- Holds a worm's bearings in a turntable and moves it into mesh.
- Datum: worm axis; y = 0 at the wheel's centre line, motor toward -y; the wheel's centre is at x = -40.
- Worm: Ø8.8. Wheel: Ø72.8, z ±4.
- Bearing pair, Ø13 x 10: motor-side face at y = -31.8, 0.3 proud of its seat. Its retainer, Ø16 with two ears 4.6 wide that reach z = ±10.8, takes M2 screws at z = ±8.5; the Ø8 shaft collar turns behind it.
- Floating bearing, Ø9 x 4, at y 22 to 26.
- Coupling: Ø14, y -57 to -39.
- Motor adapter: face y = -47.5, bore Ø19, to be centred on the worm.
- Room: x ±10.5, z -11 to 11.5, y -47.5 to 33, R3.2 corners at the back; it slides on z = -11.
- M3 lock screws from the back: x -6, z ±5. A set screw pushes toward the wheel at y -26.5, z 3.
- Thrust 140 N, 220 at a stall; 80 N away from the wheel.
- 150 a year.

Both bearings and the motor must share one axis, so I cut them all in line from the motor's end. The bores get smaller inward: Ø16.4 round the coupling, Ø13 for the pair, Ø11 behind it, Ø9 for the floating bearing. A Ø19 spigot on the same axis centres the motor adapter, which then moves with the worm.

The body is milled from 6061-T6, 20 x 22 mm in section. Its seat for the pair is 9.7 mm deep, so the retainer grips the ring. Two lugs, about 12 mm long, hold the bearings. Between them a trough leaves a 5 mm floor and a 4 mm outer wall, and is cut away round the wheel.

At the motor's end a 14 mm slot makes a fork, so the retainer's ears fit in. The last 3.5 mm at the back is stepped in height to clear the R3.2 corners. The mesh screw bears on the solid lug beside the pair, where the thrust is also held.

CAD program (FreeCAD, mm):

```python
"""Worm carrier. It holds the worm's bearings, and by the spigot on its fork the motor's adapter in line with them.
With its own and the adapter's screws eased, the mesh screw pushes both toward the wheel; their holes allow 0.2 each way.
The origin is on the turntable's axis, at the underside of its foot: the worm's axis lies at x = 40, z = 30, and y is as in the brief."""

import math
import FreeCAD as App
import Part
from FreeCAD import Vector

Y = Vector(0, 1, 0)
PITCH = {2: 0.4, 2.5: 0.45, 3: 0.5, 4: 0.7, 5: 0.8, 6: 1}
CORE = {2: 1.6, 2.5: 2.05, 3: 2.5, 4: 3.3, 5: 4.2, 6: 5}
POINT = 0.5 / math.tan(math.radians(59))  # a drill point's length over its diameter
LEAD_IN = 0.3
RELIEF = 0.5
PROUD = 0.3  # a pair's outer rings stand out of their bore by more than two widths may fall short (0.24), so that the retainer clamps them
B684 = (4, 5.6, 9, 4)
B686 = (6, 8.2, 13, 5)
PAIR = 2 * B686[3]
SHOULDER_D = 11
RETAINER_SCREWS = 17
ROTARY_Y = 47.5
ROTARY_TOP = 44
WORM_X = 40
WORM_Z = 30
CARRIER_HALF, CARRIER_BACK, CARRIER_STEP, CARRIER_SCREWS, LUGS, WORM_ROOM = (10, 11), 33, 3.5, (34, 5), (-31.5, -20, 21), 6
FORK_GAP, FORK_BORE, FORK_SPIGOT, ROOM_R = 14, 16.4, (19, 4), 3.2
CAVITY_D = 76


def block(x, y, z, r=0):
    """A block between the limits x, y and z, with upright corners of radius r."""
    box = Part.makeBox(x[1] - x[0], y[1] - y[0], z[1] - z[0], Vector(x[0], y[0], z[0]))
    if r:
        upright = [e for e in box.Edges if e.BoundBox.ZLength > (z[1] - z[0]) / 2]
        box = box.makeFillet(r, upright)
    return box


def both(half):
    return -half, half


def drilled(d, mouth, into, depth):
    return [Part.makeCylinder(d / 2, depth, mouth, into)]


def bored(d, mouth, into, depth):
    lead_in = Part.makeCone(d / 2 + LEAD_IN, d / 2, LEAD_IN, mouth, into)
    return [Part.makeCylinder(d / 2, depth, mouth, into), lead_in]


def tapped(m, mouth, into, depth):
    """A blind tapped hole: the thread's full diameter, then the core drill's end and point."""
    d = CORE[m]
    core_depth = depth + 1.5 * PITCH[m] + 0.1
    return [
        Part.makeCylinder(m / 2, depth, mouth, into),
        Part.makeCylinder(d / 2, core_depth, mouth, into),
        Part.makeCone(d / 2, 0, POINT * d, mouth + into * core_depth, into),
    ]


CARRIER_X, CARRIER_Z = ([middle + v for v in both(half)] for middle, half in zip((WORM_X, WORM_Z), CARRIER_HALF))
LOCK_POINTS = [(CARRIER_SCREWS[0], WORM_Z + z) for z in both(CARRIER_SCREWS[1])]
FORK_Y, FORK_TIP, WORM_FLOOR = RELIEF - ROTARY_Y, -ROTARY_Y - FORK_SPIGOT[1], WORM_Z - WORM_ROOM

holes = []
# coupling's room
holes += drilled(FORK_BORE, Vector(WORM_X, FORK_TIP, WORM_Z), Y, LUGS[0] - FORK_TIP)
# bearing pair
holes += bored(B686[2], Vector(WORM_X, LUGS[0], WORM_Z), Y, PAIR - PROUD)
# shoulder
holes += drilled(SHOULDER_D, Vector(WORM_X, LUGS[0], WORM_Z), Y, LUGS[1] + ROOM_R - LUGS[0])
# floating bearing
holes += drilled(B684[2], Vector(WORM_X, LUGS[2] - ROOM_R, WORM_Z), Y, CARRIER_BACK + ROOM_R - LUGS[2])
# retainer
for z in both(RETAINER_SCREWS / 2):
    holes += tapped(2, Vector(WORM_X, LUGS[0], WORM_Z + z), Y, 5.2)
# lock
for x, z in LOCK_POINTS:
    holes += tapped(3, Vector(x, CARRIER_BACK, z), Y * -1, 6.8)

carrier = block(CARRIER_X, (FORK_Y, CARRIER_BACK - CARRIER_STEP), CARRIER_Z)
carrier = carrier.fuse(block(CARRIER_X, (FORK_Y, CARRIER_BACK), (CARRIER_Z[0] + CARRIER_STEP, CARRIER_Z[1] - CARRIER_STEP)))
spigot = Part.makeCylinder((FORK_SPIGOT[0] - 0.04) / 2, FORK_Y - FORK_TIP, Vector(WORM_X, FORK_TIP, WORM_Z), Y)
carrier = carrier.fuse(spigot).removeSplitter()

carrier = carrier.cut(block([WORM_X + x for x in both(FORK_GAP / 2)], (FORK_TIP, LUGS[0]), CARRIER_Z))
carrier = carrier.cut(block((0, WORM_X + WORM_ROOM), LUGS[1:], (WORM_FLOOR, ROTARY_TOP), ROOM_R))
carrier = carrier.cut(Part.makeCylinder(CAVITY_D / 2, ROTARY_TOP - WORM_FLOOR, Vector(0, 0, WORM_FLOOR)))
carrier = carrier.removeSplitter()
for hole in holes:
    carrier = carrier.cut(hole)

result = carrier.removeSplitter()
Part.show(result)
```
